- Job: keep a brittle ring magnet from rattling on its holder inside an air cylinder, and make up for the tolerances of the stack.
- Magnet: 15 mm outside, 8 mm bore, flat faces.
- Holder: a spigot 7.85 mm in diameter, on which magnet and washer both sit, and a flat land 10.5 mm across that faces the magnet.
- Space between land and magnet once clamped: 1.2 mm.
- Cylinder bore: 16 mm. The washer may not touch it, even when squeezed.
- Surroundings: lightly greased compressed air, 5 to 60 °C, with a knock at each end of every stroke.
- Quantity: 15,000 a year.

Grease and moderate heat suit nitrile rubber. A flat ring needs no mould, so it is cut from 1.5 mm strip on a steel-rule die.

In the 1.2 mm space the strip is squeezed by 0.3 mm, a fifth of its thickness. That holds the magnet firmly, with some reserve for thin strip or a short stack. The 8 mm hole slips over the spigot.

The outside is 14 mm, which leaves 1 mm to the bore all round. The land presses only the inner part, out to 10.5 mm, so the rubber that is pushed outwards has the loose rim to move into before it could come near the wall.

The part in build123d (millimetres):

```python
"""Magnet washer."""

from build123d import *

MAGNET_BORE = 8
WASHER_D = 14
WASHER_T = 1.5
UP = (Align.CENTER, Align.CENTER, Align.MIN)

with BuildPart() as washer:
    Cylinder(WASHER_D / 2, WASHER_T, align=UP)
    Hole(MAGNET_BORE / 2)

result = washer.part
```
